A rotor motor's shaft runs in two 6004 bearings whose facing sides are 6 mm apart. The shaft measures 20.01 mm and is pressed down through both inner rings at once, while a support holds up the lower inner ring from below. Without something between the inner rings, the upper bearing's share of that force would go through its balls and dent the tracks.

Please design the piece that fills this gap. The inner rings are 27 mm across outside. Another ring, with a 37 mm bore, already stands between the outer rings and does not turn. Allow for 5 kN while pressing. Afterwards the piece turns with the shaft at up to 2,500 rpm. Yearly need: 40,000.

A plain ring does this job: 6 mm long, to match the gap between the bearings, with square faces.

Its bore is 20.2 mm. The shaft slides through with 0.19 mm to spare, so only the bearings are press fits. The outside is 26 mm, which keeps the ring on the inner rings' 27 mm faces and away from the seals. It also leaves 5.5 mm all round to the fixed ring outside it.

The section is π/4 × (26² − 20.2²) = 210 mm², so 5 kN gives 24 MPa. Aluminium 6061-T6 is ample for that, and steel would only add weight. The ring is turned from tube, which leaves little to cut away, and bore, outside and length all come from the same machine.

CAD program (CadQuery, mm):

```python
"""Inner spacer. The shaft is pressed in over a piloted anvil under the lower inner ring, and this carries the force past the balls"""

import cadquery as cq

SHAFT_D, BEARING_WIDE, BEARING_Z = 20, 12, (93, 111)  # 6004


def ring(bore, outside, high):
    return cq.Workplane("XY").circle(outside / 2).circle(bore / 2).extrude(high)


INNER_SPACER = (SHAFT_D + 0.2, 26, BEARING_Z[1] - BEARING_Z[0] - BEARING_WIDE)

result = ring(*INNER_SPACER)
```
